Each rear corner of our wheeled cart needs an upright leg between its castor and the side rails. Heights are from the floor.

- Below: a knock-in insert for the castor's stem. Its 3 mm flange lies on the castor at 88 mm, and its barrel fills a 21 mm bore for 20 mm.
- Sides: bought clamp joints, 22 mm long on the leg. Two sit at 112 mm, at right angles to each other, and one at 210 mm. Their jaws hook behind dovetail ribs, 10 mm wide and 28 mm across, one at each quarter.
- Above: a plug-in cap for the same bore. The shelf's underside is at 460 mm.

The castor pushes up with at most 600 N, 26 mm off the leg's axis. Indoor use. Ten a year.

The joints settle the section: four dovetail ribs, 28 mm across, round a 21 mm bore. That is stock 6063-T6 pipe, so the leg is only sawn to length, with no drilling.

Its foot stands at 91 mm, on the insert's flange. Its top is at 265 mm, which makes it 174 mm long and leaves 44 mm above the upper joint's jaws.

The offset castor bends the foot with 600 × 0.026 = 15.6 N·m. The plain 24/21 mm tube, without its ribs, has a section modulus of 560 mm³, so the bending stress stays under 28 MPa. That is far below the alloy's yield.

Both ends are cut square, since the insert's flange carries the load on the lower one.

The model, in CadQuery:

```python
"""Rear leg, upright along z. z = 0 is its foot, 91 mm above the floor."""

import math
import cadquery as cq

PIPE_D, PIPE_CORE = 28, 24
PIPE_BORE = 21
RIB_TOP, RIB_ROOT = 10, 9  # four dovetail ribs, which the joints grip
PLUG_T = 3
LEG_TOP = 265
CASTOR_H = 88
POST_FOOT = CASTOR_H + PLUG_T


def make_pipe(length):
    root, top = math.sqrt(PIPE_CORE ** 2 - RIB_ROOT ** 2) / 2 - 0.1, PIPE_D / 2
    rib = (
        cq.Workplane("XY")
        .polyline([(root, -RIB_ROOT / 2), (top - 1, -RIB_TOP / 2), (top, -RIB_TOP / 2), (top, RIB_TOP / 2), (top - 1, RIB_TOP / 2), (root, RIB_ROOT / 2)])
        .close()
        .extrude(length)
        .intersect(cq.Workplane("XY").circle(PIPE_D / 2).extrude(length))
    )
    pipe = cq.Workplane("XY").circle(PIPE_CORE / 2).extrude(length)
    for i in range(4):
        pipe = pipe.union(rib.rotate((0, 0, 0), (0, 0, 1), 90 * i))
    return pipe.cut(cq.Workplane("XY").circle(PIPE_BORE / 2).extrude(length))


result = make_pipe(LEG_TOP - POST_FOOT)
```
